- Joins a robot's hollow forearm gearbox to the tubular forearm. 300 a year.
- Datum: the gearbox's output face; forward is toward the forearm. Angles seen from the front.
- Output: boss 76 mm across, eight M5 threads on R 33 from 22.5°, a 5 mm dowel hole on R 33 at 0°.
- The fixed housing round it, 130 mm across, ends 5 mm behind the datum. A notch in its outside, 2.4 mm wide and at 180°, marks the joint's zero.
- A plastic cable sleeve runs back through the gearbox. Its collar, 34 mm across and 3 mm thick, lies on the output face and must be held there. Its bore is 22 mm.
- Forearm: flange face 12 mm ahead, 130 mm across, with a centring rim 90 mm across and 2.5 mm long, and a 78 mm bore. Twelve M5 screws on R 55.5 from 0°, 5 mm dowel at 105°.
- Torque is 90 N m at peak; weight bends the joint by roughly 100 N m.
- The forearm's angle must be resettable after a repair.

Two bolt circles and three centred seats on one axis make this a turned part. 6061-T6 bar is light and takes the M5 threads. The ring is 130 mm across and 16 mm thick.

At the back a 76 mm recess, 4 mm deep, centres on the gearbox. That leaves 1 mm to the fixed housing. A second recess of 34.2 mm, 3 mm deep, traps the sleeve's collar, and a 26 mm hole passes the leads. At the front a 90 mm recess, 3 mm deep, centres the forearm.

The web between is 9 mm thick and takes the eight output screws. At 90 N m each holds 90 / (8 × 0.033) = 340 N by friction. Their heads rise inside the forearm's 78 mm bore.

The twelve outer threads are blind, so the back face stays closed. Two dowels fix the angle from gearbox to forearm, and a notched flat on the rear rim marks zero.

The model, in CadQuery:

```python
"""J4 ring, between gearbox and forearm. z = 0 is its rear face, 4 mm behind the datum (the gearbox's output face); +z is forward."""

import math
import cadquery as cq

STOCK = 3
LEAD_IN = 0.5  # chamfer at bores and spigots
PRESS = 0.02
POINT = 0.3  # height of a 118 degree drill point, in diameters
MARK_WIDE, MARK_HIGH, MARK_DEEP, NOTCH_WIDE, NOTCH_DEEP = 20, 6, 1, 2.4, 2  # the zero marks beside each joint's gap

# The reducer's output, which the ring is bolted to
OUTPUT_D, OUTPUT_FACE = 76, 4
OUTPUT_CIRCLE_R = 33
OUTPUT_CLEARANCE = 5.5  # M5, ISO 273 medium

RING_R, RING_T, NECK_PILOT, NECK_PILOT_DEEP = 65, 16, 90, 3
NECK_CIRCLE_R = 55.5
NECK_THREAD, NECK_TAP_DRILL = 5, 4.2
NECK_THREAD_DEEP, NECK_DRILLED = 10.3, 11.9
DOWEL, DOWEL_DEEP = 5, 6
J4_SLEEVE_BORE = 22
J4_SLEEVE_COLLAR = 34
J4_COLLAR_T = 3


def polar(r, angle):
    return (r * math.cos(math.radians(angle)), r * math.sin(math.radians(angle)))


def turned(profile):
    """A profile of (radius, height) revolved about z."""
    return cq.Workplane("XZ").polyline(profile).close().revolve(360, (0, 0), (0, 1))


def j4_ring_profile():
    """From its rear face: the pilot for the reducer, the seat of the sleeve's collar, the pilot for the neck."""
    face, floor, pilot, neck, collar = OUTPUT_FACE, RING_T - NECK_PILOT_DEEP, OUTPUT_D / 2, NECK_PILOT / 2, J4_SLEEVE_COLLAR / 2 + 0.1
    outside = [(RING_R - LEAD_IN, 0), (RING_R, LEAD_IN), (RING_R, RING_T - LEAD_IN), (RING_R - LEAD_IN, RING_T)]
    front = [(neck + LEAD_IN, RING_T), (neck, RING_T - LEAD_IN), (neck, floor), (J4_SLEEVE_BORE / 2 + 2, floor)]
    rear = [(J4_SLEEVE_BORE / 2 + 2, face + J4_COLLAR_T), (collar, face + J4_COLLAR_T), (collar, face), (pilot, face), (pilot, LEAD_IN), (pilot + LEAD_IN, 0)]
    return outside + front + rear


ring = turned(j4_ring_profile())

# Clearance holes and a reamed dowel hole through the web, for the reducer's output
output_holes = (
    cq.Workplane("XY")
    .polarArray(OUTPUT_CIRCLE_R, 22.5, 360, 8)
    .circle(OUTPUT_CLEARANCE / 2)
    .extrude(RING_T)
)
output_dowel = cq.Workplane("XY").center(OUTPUT_CIRCLE_R, 0).circle((DOWEL - PRESS) / 2).extrude(RING_T)
ring = ring.cut(output_holes).cut(output_dowel)

# Zero mark: a flat with a notch. A feeler drops into both notches of a joint at the one angle where its encoder is set.
mark_x = -(RING_R - MARK_DEEP)
flat = (
    cq.Workplane("XY", origin=(mark_x - NOTCH_WIDE, 0, -STOCK))
    .rect(2 * NOTCH_WIDE, MARK_WIDE)
    .extrude(MARK_HIGH + STOCK)
    .edges("|Z")
    .fillet(NOTCH_WIDE / 2)
)
notch = (
    cq.Workplane("XY", origin=(mark_x, 0, -STOCK))
    .slot2D(2 * NOTCH_DEEP, NOTCH_WIDE)
    .extrude(MARK_HIGH + STOCK)
)
ring = ring.cut(flat).cut(notch)

# Tapped holes for the neck, with the tap drill's depth and point
r, core = NECK_THREAD / 2, NECK_TAP_DRILL / 2
tapped = turned([
    (0, 0), (r, 0), (r, -NECK_THREAD_DEEP), (core, -NECK_THREAD_DEEP),
    (core, -NECK_DRILLED), (0, -NECK_DRILLED - 2 * core * POINT),
])
for k in range(12):
    x, y = polar(NECK_CIRCLE_R, 30 * k)
    ring = ring.cut(tapped.translate((x, y, RING_T)))

# The neck's dowel hole, blind, with the drill's point
d = DOWEL - PRESS
x, y = polar(NECK_CIRCLE_R, 105)
reamed = turned([(0, 0), (d / 2, 0), (d / 2, -DOWEL_DEEP), (0, -DOWEL_DEEP - POINT * d)])
ring = ring.cut(reamed.translate((x, y, RING_T)))

result = ring
```
